- A robot's waist turns through a full circle. At each end this part, fixed to the turning plate, strikes a lever on the base and stops the arm.
- Datum: the waist axis; z = 0 is the underside of the turning plate.
- Turning plate: 360 mm across. A pocket 38 mm wide is open at the rim, with its floor at z = 24 and its top at z = 57. A screw head in the pocket reaches out to radius 172.
- Two M12 threads enter the rim at z = 35, 33 mm either side of the pocket's middle.
- Lever: sweeps radii 232 to 257, up to about z = 49.
- Room: the fixed base reaches z = -3; a cover on the turning plate takes up z = 57 to 59 out to radius 183; the column above begins at z = 66.
- Worst blow: an overrun of about 9.5 kN m, so 39 kN sideways at radius 245, from either side.
- One per robot, 100 a year.

Screws alone shouldn't take a sideways blow of 39 kN, so the dog has a tongue that fills the pocket with 0.3 mm of play. It ends at radius 173, 1 mm short of the screw head. About 6 x 28 mm of its flank bears on the pocket: 39,000 / 168 = 230 MPa, which C45 stands. The two M12 screws sit in wings beside it and resist the tipping.

The nose reaches from the body at radius 200 out to 260, past the lever. It is 26 mm wide at the tip and widens to 40 mm at the root, where 39 kN acts on a lever of 45 mm. With a height of 48 mm the stress is 39,000 x 45 / (48 x 40² / 6) = 137 MPa.

The dog spans z = 4 to 52, clear of base, cover and column. It is milled from a block in two set-ups, from above and below, and its screw holes are drilled from the nose's side in a third. Slots beside the tongue let the cutter finish its flanks down to the curved seat. It is tumbled and blackened.

The part in FreeCAD (millimetres):

```python
"""Stop dog. Heights are 198 more than in the brief: the underside of the turning plate is at z = 198. The middle of the pocket lies along +X."""

import FreeCAD as App
import Part
from FreeCAD import Vector

CLEARANCE = {3: 3.4, 4: 4.5, 5: 5.5, 6: 6.6, 8: 9, 10: 11, 12: 13.5, 16: 17.5}

STOP_FIT = 0.3
DOG_BODY, DOG_NOSE, DOG_TONGUE = (200, 50), (232, 260, 13), 173  # radius, half width; from, to, half width; radius
DOG_HEIGHTS, DOG_RELIEF = (202, 250), (179, 11)  # underside and top; radius and width of the cutter's way beside the tongue
DOG_SCREWS = (12, [(s * 33, 233) for s in (1, -1)])  # size; y and z of each
WAIST_D = 360
WAIST_POCKET = 38
WAIST_POCKET_FLOOR = 222

bottom, top = DOG_HEIGHTS
height = top - bottom


def block(x0, x1, half_width, z0, z1):
    """A box that lies evenly about the X axis."""
    return Part.makeBox(x1 - x0, 2 * half_width, z1 - z0, Vector(x0, -half_width, z0))


def relief_slot(start, end, y, r):
    """A cutter's way along X, with a half circle about its end."""
    a, b = Vector(start, y - r, bottom), Vector(end, y - r, bottom)
    c, d = Vector(end, y + r, bottom), Vector(start, y + r, bottom)
    wire = Part.Wire([
        Part.LineSegment(a, b).toShape(),
        Part.Arc(b, Vector(end + r, y, bottom), c).toShape(),
        Part.LineSegment(c, d).toShape(),
        Part.LineSegment(d, a).toShape(),
    ])
    return Part.Face(wire).extrude(Vector(0, 0, height))


def stop_dog_blank():
    (body, half), (start, end, nose), (root, relief), tongue = DOG_BODY, DOG_NOSE, DOG_RELIEF, (WAIST_POCKET - STOP_FIT) / 2

    # x, y and corner radius
    side = [(DOG_TONGUE - 9, half, 0), (body, half, 3), (body, tongue + 1, 6), (start, nose, 10), (end, nose, 2)]
    points = [Vector(x, y, bottom) for x, y, r in side] + [Vector(x, -y, bottom) for x, y, r in side[::-1]]
    arms = Part.Face(Part.makePolygon(points + points[:1])).extrude(Vector(0, 0, height))
    for x, y, r in side:
        if r:
            corners = [
                e for e in arms.Edges
                if abs(e.CenterOfMass.x - x) < 0.01
                and abs(abs(e.CenterOfMass.y) - y) < 0.01
                and abs(e.CenterOfMass.z - (bottom + top) / 2) < 0.01
            ]
            arms = arms.makeFillet(r, corners)

    arms = arms.cut(Part.makeCylinder(WAIST_D / 2, height, Vector(0, 0, bottom)))
    blank = arms.fuse(block(DOG_TONGUE, body, tongue + 1, bottom, top)).removeSplitter()
    for y in (tongue + relief / 2, -tongue - relief / 2):
        blank = blank.cut(relief_slot(DOG_TONGUE - 9, root, y, relief / 2))
    return blank


dog = stop_dog_blank()

under_tongue = block(DOG_TONGUE - 25, WAIST_D / 2 + 1, WAIST_POCKET / 2 + 10, bottom, WAIST_POCKET_FLOOR)
dog = dog.cut(under_tongue)

size, places = DOG_SCREWS
for y, z in places:
    dog = dog.cut(Part.makeCylinder(CLEARANCE[size] / 2, DOG_BODY[0] - DOG_TONGUE, Vector(DOG_TONGUE, y, z), Vector(1, 0, 0)))

result = dog.removeSplitter()
Part.show(result)
```
